- Carries a 148 mm propeller and its drive gear on a toy quadcopter.
- Datum: lower face of the lower bush, z up.
- Two bronze bushes, 2.5 mm bore: z 0 to 2.5 and z 9.1 to 11.6. Running clearance about 0.03 mm.
- Plastic gear pressed on from above: hub z 3.5 to 8.9, bore 2.53 mm. It passes lift up into the upper bush and must not slip or slide down.
- At rest the rotor's weight stands on the lower bush.
- Propeller hub: round bore from z 13.5, then a 1.8 mm square hole from z 19 to 23.
- M1.6 nut on top, z 23 to 24.3, which must not crush the hub; a tapped cap screws on above it.
- 7.5 N·mm and 0.6 N of lift at 5,300 rpm.
- 400,000 a year.

At 400,000 a year, turning this from bar would waste metal and time. I head it from C10C wire, which forms the square and upsets the collar. Thread, relief and knurl are rolled. Only the two journals are ground, to 2.47 mm for the bushes, and nickel plating keeps rust off.

The collar, 4.2 mm across and 0.8 thick, does two jobs. Its top at z 3.5 is the gear's press stop and pushes the hub upward in flight. Its underside rests on the lower bush when the rotor stands still. Between the bushes the rotor has 0.4 mm of end float in all. The gear's seat is 2.55 mm, knurled to carry the torque.

The 1.8 mm square turns the propeller. Its torsion is 7.5 / (0.208 x 1.8³) = 6 MPa, which is little for steel. The square ends at z 23, level with the hub's seat for the nut, so the nut tightens on steel. The M1.6 thread runs on to z 28.1 for the cap.

CAD program (FreeCAD, mm):

```python
"""Rotor shaft. The gear is pressed over a knurl down to the collar, which also carries the rotor at rest. The journals are ground.
The brief's datum, the lower face of the lower bush, lies at z 16.5 here."""

import FreeCAD as App
import Part
from FreeCAD import Vector

NUT_Z = 39.5
BUSH_L = 2.5
BUSH_Z = (16.5, 25.6)
SHAFT_D, SHAFT_Z, GEAR_SEAT_D, SHAFT_COLLAR = 2.47, (16, 44.6), 2.55, (4.2, 0.8)
SQUARE, SQUARE_Z, RELIEF_D, THREAD_D, THREAD_PITCH = 1.8, (35.5, NUT_Z), 1.2, 1.6, 0.35  # the ISO 4032 M1.6 nut tightens on the steel square, not on the hub
END_FLOAT = 0.2
SHAFT_COLLAR_Z = BUSH_Z[0] + BUSH_L + END_FLOAT
GEAR_HUB_Z = (SHAFT_COLLAR_Z + SHAFT_COLLAR[1], BUSH_Z[1] - END_FLOAT)

(foot_z, tip), (collar, _), (seat, seat_end), r = SHAFT_Z, SHAFT_COLLAR, GEAR_HUB_Z, SHAFT_D / 2
points = [(0, foot_z), (r - 0.3, foot_z), (r, foot_z + 0.4), (r, SHAFT_COLLAR_Z), (collar / 2, SHAFT_COLLAR_Z), (collar / 2, seat), (GEAR_SEAT_D / 2, seat), (GEAR_SEAT_D / 2, seat_end - 0.4), (r, seat_end - 0.2),
          (r, NUT_Z - 0.15), (r - 0.1, NUT_Z), (RELIEF_D / 2, NUT_Z), (RELIEF_D / 2, NUT_Z + THREAD_PITCH), (THREAD_D / 2, NUT_Z + THREAD_PITCH), (THREAD_D / 2, tip - 0.2), (THREAD_D / 2 - 0.2, tip), (0, tip)]
profile = Part.Face(Part.makePolygon([Vector(x, 0, z) for x, z in points + points[:1]]))
part = profile.revolve(Vector(0, 0, 0), Vector(0, 0, 1), 360)

square_l = SQUARE_Z[1] - SQUARE_Z[0]
around = Part.makeCylinder(SHAFT_D, square_l, Vector(0, 0, SQUARE_Z[0]))
around = around.cut(Part.makeBox(SQUARE, SQUARE, square_l, Vector(-SQUARE / 2, -SQUARE / 2, SQUARE_Z[0])))
part = part.cut(around)

result = part
Part.show(result)
```
